- Holds the free end of a sleeved rod against centrifugal force in a wafer dryer's rotor.
- Datum: the rod's axis, and the inner face of the front ring it is welded to.
- The ring's opening ends 18.5 mm outward from the rod's axis; its rim is at 47 mm.
- The plastic sleeve has a neck 11.3 mm across, from 4 to 11.5 mm above the ring; beyond that it is 12.7 mm.
- The sleeve must be caught behind this part, yet slide off over the ring when a finger presses the rod inward. This takes 26 N per mm; 40 N is the limit.
- Push on the part: 243 N outward. The neck may bear 6 MPa.
- Deionised water, acid traces, 80 °C; water must run off.
- Make 200 a year.

The block is milled from 316L bar, 25.4 mm wide, with a foot 15.5 mm long on the ring. An arm reaches inward from it to the sleeve, 5.5 to 11 mm above the ring, where only the neck lies. The sleeve's shoulder then sits 0.5 mm behind the arm.

How far the arm wraps round the neck decides the finger force. Its hollow, 11.35 mm across, stops 3 mm short of the rod's axis, so the larger sleeve clears it after 1.1 mm, or about 30 N. A full half-round would need 2.8 mm and over 70 N. The remaining hollow is 9.6 mm wide and 5.5 mm high, which puts 4.6 MPa on the neck.

The back slopes down to 4 mm at the outer end, so water is thrown off, and one side gives the cutter access to the slope. The crest is rounded to 10 mm and the corners of the arm's tip to 6 mm.

The part in OpenSCAD (millimetres):

```openscad
// Retainer support.

$fn = 96;

OPENING_R = 124;
RETAINER_R = 105.5;
NECK_D = 11.3;
SUPPORT_W = 25.4;
SUPPORT_H = 11;
SUPPORT_TOE_H = 4;
SUPPORT_ARM_Z = 5.5;
// outward from the retainer's axis
SUPPORT_TIP = 3;
SUPPORT_CREST = 20.5;
SUPPORT_TOE = 34;
SUPPORT_HEEL = OPENING_R - RETAINER_R;
SUPPORT_CORNER_R = 6;
SUPPORT_CREST_R = 10;
CRADLE_D = NECK_D + 0.05;

eps = 0.01;

module support_plan() {
    corner_x = SUPPORT_TIP + SUPPORT_CORNER_R;
    difference() {
        hull() {
            for (side = [-1, 1])
                translate([corner_x, side * (SUPPORT_W / 2 - SUPPORT_CORNER_R)])
                    circle(r = SUPPORT_CORNER_R);
            translate([corner_x, -SUPPORT_W / 2])
                square([SUPPORT_TOE - corner_x, SUPPORT_W]);
        }
        circle(d = CRADLE_D);  // backs up the sleeve's neck, so that no steel rubs on steel
    }
}

module support_side() {
    slope = atan2(SUPPORT_H - SUPPORT_TOE_H, SUPPORT_TOE - SUPPORT_CREST);
    crest_x = SUPPORT_CREST - SUPPORT_CREST_R * tan(slope / 2);
    crest_z = SUPPORT_H - SUPPORT_CREST_R;
    steps = 8;
    polygon(concat(
        [[SUPPORT_HEEL, 0], [SUPPORT_TOE, 0], [SUPPORT_TOE, SUPPORT_TOE_H]],
        [for (i = [0 : steps])
            let (a = 90 - slope * (1 - i / steps))
            [crest_x + SUPPORT_CREST_R * cos(a), crest_z + SUPPORT_CREST_R * sin(a)]],
        [[SUPPORT_TIP, SUPPORT_H], [SUPPORT_TIP, SUPPORT_ARM_Z], [SUPPORT_HEEL, SUPPORT_ARM_Z]]
    ));
}

module support() {
    intersection() {
        rotate([90, 0, 0])
            linear_extrude(height = SUPPORT_W + 2 * eps, center = true)
                support_side();
        translate([0, 0, -eps])
            linear_extrude(height = SUPPORT_H + 2 * eps)
                support_plan();
    }
}

support();
```
